The middle layer of a small servo's housing carries motor, gears, sensor and board, and sheds the motor's heat: 14 W for a second. 20,000 a year. In mm, x from the body's centre, z from the servo's underside:

- Fits a 36.2 x 15.5 opening; cover rims at z 4 and 15. Upper cover's mouth: 33.4 x 13.1, corners cut by 3.9.
- Four 1.6 screws at (±15.9, ±5.7).
- Motor 12 across, x -9.15, front at z 14; nose 3.98 x 1.2; pinion 3.5 across, to z 18.4.
- Gear pin 1.5, x -2.4, from z 14.35, 104 N; gear rests at z 17, its 11.1 wheel just above.
- Gear pin 1.5, x -9.15, from z 19.7; gear rests at z 21.6, its 6.1 bore surrounding the support.
- Bearing, bore 5, x 6, z 18.4 to 20.4.
- Potentiometer 9 x 9, x 6, face at z 14.6, pilot 3.45; its shaft's 3.2 coupler turns up through the bearing to the output gear; spring screws M1.6 at x 6 ± 6.1, z 10.1.
- Board 16.5 x 12.9, centre x 6.1; pad stops at z 6.
- Grommet neck 5.2 x 2.7, 1 long, +x end, z 3.4; flange 6 x 3.6 x 0.8 inside.

Heat and pin loads both ask for metal, so this is 6061-T6, milled from below and then from above, and anodised. The motor's bore is 12.05 mm, which leaves walls of 1.5 mm at the sides and a thin gap for bonding. A 4 mm reamed hole above it centres the nose and houses the pinion.

The second pin has to stand over that pinion. A 5.6 mm tower bridges it, with 0.25 mm of room inside the gear's bore. The tower is cut on an 11.4 mm circle round the middle pin, so the 11.1 mm wheel can reach the pinion. The middle pin is pressed 2.65 mm deep into a 4.4 mm boss and the deck below it.

The bearing sits on a post with a shoulder, flattened where the same wheel passes. The deck rises 0.7 mm into the upper cover and locates it with 0.08 mm of play. Below, stepped pockets give the board its ledge and the potentiometer its walls, under 1.1 mm of deck.

CAD program (FreeCAD, mm):

```python
"""Middle case."""

import FreeCAD as App
import Part
from FreeCAD import Vector

# module, count
MOTOR_PINION, FIRST_WHEEL = (0.3, 9), (0.3, 36)  # 0.3 is the finest hob
THIRD_PINION, OUTPUT_WHEEL = (0.4, 11), (0.4, 31)
OUT_X = 6  # output axis
MID_X = OUT_X - OUTPUT_WHEEL[0] * (OUTPUT_WHEEL[1] + THIRD_PINION[1]) / 2  # middle pin
FAR_X = MID_X - FIRST_WHEEL[0] * (FIRST_WHEEL[1] + MOTOR_PINION[1]) / 2  # far pin and motor
PIN_D = 1.5
MID_PIN_Z = 14.35
FAR_PIN_Z = 19.7
MID_SOCKET_D = 1.49  # the middle pin is pressed in, 0.02 tight once the case is anodised
EDGE = 0.15  # lead-in on the lower bearing's post
FIRST_Z = 17
LOWER_BEARING, LOWER_BEARING_Z = (5, 8, 2), 18.4  # open MR85: bore, outside, width
BEARING_FIT = 0.01
BODY_L, BODY_W = 35.5, 15
CASE_Z0, CASE_Z1, CASE_R = 4, 15, 0.2
SCREW_X = 15.9
SCREW_Y = 5.7
SCREW_D = 1.6
SCREW_PITCH = 0.35
SCREW_CLEAR = 1.8
DECK_Z, LIP_PLAY = 15.7, 0.08  # the deck stands up into the cover and locates it
TOWER_D, TOWER_TOP, PINION_ROOM_D, PINION_ROOM_TOP = 5.6, 21.6, 4, 18.6  # bridges the motor pinion
FIRST_ROOM_D, MID_BOSS_D, SHOULDER_D, SHOULDER_FLAT, COUPLER_BORE = 11.4, 4.4, 5.6, 2.6, 3.5
MOTOR_TOP = 14
MOTOR_BORE = 12.05
MOTOR_LEAD_IN = 0.3
POT_W = 9
POT_H = 4
POT_PLAY = 0.05
POT_TOP = 14.6
POT_Z = POT_TOP - POT_H
CLIP_BOW = 0.5
CLIP_SCREW_PITCH = 12.2
LEDGE_Z = POT_Z - CLIP_BOW
POT_THREAD_L = 3.4
POT_HOLE_L = 4
POT_SCREW_XS = [OUT_X + side * CLIP_SCREW_PITCH / 2 for side in (-1, 1)]
BOARD_Z = 4.5
BOARD_T = 0.8
PAD_T, PAD_SQUEEZE = 1, 0.3  # the foam presses the board onto the bottom cover's posts
END_WALL_X = 16.75  # inner face of the wall that holds the grommet
# pockets: x0, x1, width, corner, top
REBATE = (-2.3, 14.5, 13.2, 1.5, BOARD_Z + BOARD_T + PAD_T - PAD_SQUEEZE)  # the pad lies against its ledge
WIRE_POCKET = (REBATE[0], REBATE[1], 12.2, 2, LEDGE_Z)
POT_POCKET = (OUT_X - POT_W / 2 - POT_PLAY, OUT_X + POT_W / 2 + POT_PLAY, WIRE_POCKET[2], WIRE_POCKET[3], POT_TOP)
BAY = (11, END_WALL_X, 9, 2, LEDGE_Z)  # between the screws, for the grommet's inner flange
LOBE_X, LOBE_W = 12.4, 4  # the pocket runs on at both sides of the far ledge, for lightness
LOBE_Y = (POT_POCKET[2] - LOBE_W) / 2
ROOM_L, ROOM_W, ROOM_CORNER = 33.4, 13.1, 3.9  # the cut corners carry the screws
LEAD_Z = 3.4
GROMMET_NOTCH = (5, 2.5)
SCREW_SPOTS = [(sx * SCREW_X, sy * SCREW_Y) for sx in (1, -1) for sy in (1, -1)]


def room_corners(play=0.0):
    """The eight corners of the gear room."""
    x, y = ROOM_L / 2 - play, ROOM_W / 2 - play
    half = [(x, ROOM_CORNER - y), (x, y - ROOM_CORNER), (x - ROOM_CORNER, y), (ROOM_CORNER - x, y)]
    return half + [(-a, -b) for a, b in half]


def cylinder(x, d, z0, z1, y=0):
    """An upright cylinder between two heights."""
    return Part.makeCylinder(d / 2, z1 - z0, Vector(x, y, z0))


def rounded_box(x0, x1, width, corner, z0, z1):
    """A box centred on the x axis, with its upright edges rounded."""
    box = Part.makeBox(x1 - x0, width, z1 - z0, Vector(x0, -width / 2, z0))
    upright = [e for e in box.Edges if abs(e.tangentAt(e.FirstParameter).z) > 0.9]
    return box.makeFillet(corner, upright)


def lobe(y):
    """A slot that starts inside the pot's pocket and ends round."""
    r = LOBE_W / 2
    a, b = Vector(OUT_X, y - r, LEDGE_Z), Vector(LOBE_X, y - r, LEDGE_Z)
    c, d = Vector(LOBE_X, y + r, LEDGE_Z), Vector(OUT_X, y + r, LEDGE_Z)
    wire = Part.Wire([
        Part.LineSegment(a, b).toShape(),
        Part.Arc(b, Vector(LOBE_X + r, y, LEDGE_Z), c).toShape(),
        Part.LineSegment(c, d).toShape(),
        Part.LineSegment(d, a).toShape(),
    ])
    return Part.Face(wire).extrude(Vector(0, 0, POT_TOP - LEDGE_Z))


boss_top = LOWER_BEARING_Z + LOWER_BEARING[2]
part = rounded_box(-BODY_L / 2, BODY_L / 2, BODY_W, CASE_R, CASE_Z0, CASE_Z1)

# gear deck
corners = [Vector(x, y, CASE_Z1) for x, y in room_corners(LIP_PLAY)]
deck = Part.Face(Part.makePolygon(corners + corners[:1])).extrude(Vector(0, 0, DECK_Z - CASE_Z1))

# tower, cut away where the first wheel passes
tower = cylinder(FAR_X, TOWER_D, DECK_Z, TOWER_TOP)
tower = tower.cut(cylinder(MID_X, FIRST_ROOM_D, DECK_Z - 1, TOWER_TOP + 1))

mid_boss = cylinder(MID_X, MID_BOSS_D, DECK_Z, FIRST_Z)

# the lower bearing's shoulder, flat where the first wheel passes
shoulder = cylinder(OUT_X, SHOULDER_D, DECK_Z, LOWER_BEARING_Z)
shoulder = shoulder.cut(Part.makeBox(
    SHOULDER_D, SHOULDER_D, LOWER_BEARING_Z - DECK_Z + 2,
    Vector(OUT_X - SHOULDER_FLAT - SHOULDER_D, -SHOULDER_D / 2, DECK_Z - 1)))

# carries the lower bearing
post = cylinder(OUT_X, LOWER_BEARING[0] - BEARING_FIT, DECK_Z, boss_top)
post = post.makeChamfer(EDGE, [e for e in post.Edges if e.CenterOfMass.z > boss_top - 0.01])

for boss in (deck, tower, mid_boss, shoulder, post):
    part = part.fuse(boss).removeSplitter()

cuts = [
    cylinder(FAR_X, MOTOR_BORE, CASE_Z0, MOTOR_TOP),
    cylinder(FAR_X, PINION_ROOM_D, CASE_Z0, PINION_ROOM_TOP),
    Part.makeCone(MOTOR_BORE / 2 + MOTOR_LEAD_IN, MOTOR_BORE / 2, MOTOR_LEAD_IN, Vector(FAR_X, 0, CASE_Z0)),
]
for x0, x1, width, corner, top in (REBATE, WIRE_POCKET, POT_POCKET, BAY):
    cuts.append(rounded_box(x0, x1, width, corner, CASE_Z0, top))
cuts += [lobe(side * LOBE_Y) for side in (1, -1)]
cuts.append(Part.makeBox(
    4, GROMMET_NOTCH[0], GROMMET_NOTCH[1],
    Vector(BODY_L / 2 - 2, -GROMMET_NOTCH[0] / 2, LEAD_Z - GROMMET_NOTCH[1] / 2)))
cuts.append(cylinder(OUT_X, COUPLER_BORE, CASE_Z0 - 1, TOWER_TOP + 1))
cuts += [cylinder(x, SCREW_CLEAR, CASE_Z0 - 1, TOWER_TOP + 1, y) for x, y in SCREW_SPOTS]
for x in POT_SCREW_XS:  # M1.6
    cuts.append(cylinder(x, SCREW_D, LEDGE_Z, LEDGE_Z + POT_THREAD_L))
    cuts.append(cylinder(x, SCREW_D - SCREW_PITCH, LEDGE_Z, LEDGE_Z + POT_HOLE_L))
for x, d, top, floor in ((MID_X, MID_SOCKET_D, FIRST_Z, MID_PIN_Z), (FAR_X, PIN_D, TOWER_TOP, FAR_PIN_Z)):
    cuts.append(cylinder(x, d, floor, top))

for tool in cuts:
    part = part.cut(tool)

result = part.removeSplitter()
Part.show(result)
```
